A floor robot's thin plastic lid hangs on two friction hinges that hold it at any angle. This part carries the hinges' load into the lid. 300 a year.

Datum: the middle of the hinge axis, x along it, distances "ahead" toward the lid's front.
- The lid's flat underside lies level with the axis. It is 4 mm ABS, painted outside, and nothing may show there.
- The flat reaches 47 mm ahead over the middle 170 mm, then slants back to 17 mm ahead at x = ±204.
- Each hinge resists with 4.5 N m.
- The hinge leaves are 4 mm thick and seat 5 mm below the lid's underside. Their 4.5 mm holes are 21 mm ahead, at x = ±57, ±95 and ±133.
- The hinges' knuckles fill the space up to 11.5 mm ahead.

Screws straight into 4 mm ABS would show outside and load six small spots, so I bond a plate under the lid and screw the hinges to that. One plate across both hinges, 304 mm long and 34 mm deep, spreads their 9 N m. Even if only its middle 170 mm worked, the bond would see 9,000 / (170 × 34² / 6) = 0.3 MPa.

It is 5 mm thick, which fills the step between lid and leaves. That also gives room for M4 threads: an 8 mm screw passes the 4 mm leaf and ends 1 mm short of the lid.

The front corners are cut back along the slant of the lid's flat, so the whole face lies on it. The rear edge stays 12 mm ahead of the axis, clear of the knuckles. Aluminium keeps the lid light, at about 122 g. The plate is flat, so it is laser-cut and tapped, with no bends.

The part in FreeCAD (millimetres):

```python
"""Lid brace. Bonded under the crown, it spreads the hinges' friction across the lid.

The middle of the hinge axis is at (0, 488, 951) here; ahead is toward -y, and z is up."""

import FreeCAD as App
import Part
from FreeCAD import Vector

SIDES = (-1, 1)

HINGE_Y = 488
HINGE_Z = 951
CROWN_Y = 440
CROWN_X = 85
HINGE_X = 95
LEAF_T = 4
LID_BRACE = (304, 34, 5)
LID_SCREWS = [Vector(s * HINGE_X + x, HINGE_Y - 21, HINGE_Z - LID_BRACE[2] - LEAF_T) for s in SIDES for x in (-38, 0, 38)]


def mirrored(half):
    """A whole outline from its right half."""
    return [*half, *((-u, v) for u, v in half[::-1] if u)]


length, width, t = LID_BRACE
front = CROWN_Y + 2
outline = mirrored([(CROWN_X, front), (length / 2, front + width / 2), (length / 2, front + width)])
points = [Vector(x, y, HINGE_Z - t) for x, y in outline]
brace = Part.Face(Part.makePolygon(points + points[:1])).extrude(Vector(0, 0, t))

corners = [e for e in brace.Edges if e.BoundBox.ZLength > t / 2]
brace = brace.makeFillet(4, corners)

holes = [Part.makeCylinder(4 / 2, t + 2 * LEAF_T, p) for p in LID_SCREWS]
brace = brace.cut(holes)

result = brace
Part.show(result)
```
